Centre shaft of a drone's outer-rotor motor, which drives a 1,092 mm propeller directly.
- Datum: the lower face of the lower bearing; heights go up.
- Two 6002 bearings (15 mm bore, 9 mm wide) at 0 to 9 and 25 to 34 mm, with a loose spacer between them.
- The motor's bell has a 5 mm crown, from 42 to 47 mm, with a 12 mm bore. The propeller hub sits on it, with a 12 mm recess 5.5 mm deep.
- Hub and bell are clamped by two M5 screws, 12.5 mm each side of the axis, and one M6 screw on it.
- From below, an M6 screw and washer hold the shaft in the bearings.
- Load: 365 N upward; 3,300 rpm. The 17 N m of torque goes from bell to hub.
- Damp, chemical-laden air. 800 a year.

The torque bypasses this shaft, so its task is to hold the rotor true and carry thrust. 303 stainless is strong enough for that, turns cleanly and needs no plating on its fits.

Both bearing seats are turned to 15.006 mm in one chucking, so they share an axis. A 19 mm shoulder meets the upper inner ring. The lower end stops 0.2 mm inside the bearing, so that the washer clamps the ring and not the shaft.

Above the shoulder is a flange 36 mm across and 6 mm thick. Its face is cut running true to the seats, because any tilt there would make the propeller wobble. It carries the two M5 threads.

A spigot of 11.96 mm rises 10 mm through the bell and into the hub, and centres both on one diameter. Each end has an M6 thread 13 mm deep. The upper one draws the hub down; the lower one carries the 365 N into the bearings.

CAD program (build123d, mm):

```python
"""Rotor shaft. The lower face of the lower bearing is at z = 42, so heights here are 42 more than in the brief."""

import math
from build123d import *

PITCH = {2: 0.4, 3: 0.5, 4: 0.7, 5: 0.8, 6: 1, 8: 1.25}
RUN_OUT = 2.5
BEARING_Z, BEARING = (42, 67), (15, 32, 9)  # 6002
JOURNAL = 15.006
HUB_Z = (89, 97, 101)
HUB_SCREW_Y = 12.5
HUB_PILOT = 12
SHAFT_THREAD = 13


def sin(degrees):
    return math.sin(math.radians(degrees))


def tan(degrees):
    return math.tan(math.radians(degrees))


def outline(*corners):
    """A face from corners (u, v) or (u, v, radius)."""
    runs = []
    for before, corner, after in zip(corners[-1:] + corners[:-1], corners, corners[1:] + corners[:1]):
        p = Vector(*corner[:2])
        if len(corner) == 2 or not corner[2]:
            runs.append([p])
            continue
        a, b = ((Vector(*q[:2]) - p).normalized() for q in (before, after))
        half, r = a.get_angle(b) / 2, corner[2]
        runs.append([p + a * (r / tan(half)), p + (a + b).normalized() * (r / sin(half) - r), p + b * (r / tan(half))])
    edges = []
    for run, following in zip(runs, runs[1:] + runs[:1]):
        if len(run) == 3:
            edges.append(Edge.make_three_point_arc(*run))
        if (following[0] - run[-1]).length > 1e-6:
            edges.append(Edge.make_line(run[-1], following[0]))
    face = Face(Wire(edges))
    return face if face.normal_at().Z > 0 else -face


def turned(profile, plane=Plane.XY, mode=Mode.ADD):
    """A body of revolution from (radius, height) corners."""
    revolve(plane * (Plane.XZ * outline(*profile)), Axis(plane.origin, plane.z_dir), mode=mode)


def rod(at, way, d, length, mode=Mode.ADD):
    """A cylinder from a point, or one from each of a list of points."""
    with Locations(*[Plane(start, z_dir=way) for start in (at if isinstance(at, list) else [at])]):
        Cylinder(d / 2, length, align=(Align.CENTER, Align.CENTER, Align.MIN), mode=mode)


def hole(at, way, d, depth):
    rod(at, way, d, depth, Mode.SUBTRACT)


def tapped(at, way, size, depth, pitch=None):
    """A blind thread with its run-out."""
    pitch = pitch or PITCH[size]
    hole(at, way, size, depth)
    hole(at, way, size - pitch, depth + RUN_OUT * pitch)


Z = Vector(0, 0, 1)
SHAFT_SHAPE = [(0, BEARING_Z[0] + 0.2), (JOURNAL / 2 - 0.5, BEARING_Z[0] + 0.2), (JOURNAL / 2, BEARING_Z[0] + 0.7), (JOURNAL / 2, BEARING_Z[1] + BEARING[2]), (9.5, BEARING_Z[1] + BEARING[2]), (9.5, 78), (18, 78), (18, 84),
               (HUB_PILOT / 2 - 0.02, 84), (HUB_PILOT / 2 - 0.02, 93.5), (HUB_PILOT / 2 - 0.5, 94), (0, 94)]

with BuildPart() as shaft:
    turned(SHAFT_SHAPE)
    tapped((0, 0, SHAFT_SHAPE[0][1]), Z, 6, SHAFT_THREAD)
    tapped((0, 0, SHAFT_SHAPE[-1][1]), -Z, 6, SHAFT_THREAD)
    hole([(0, s * HUB_SCREW_Y, HUB_Z[0]) for s in (1, -1)], -Z, 5, 12)

result = shaft.part
```
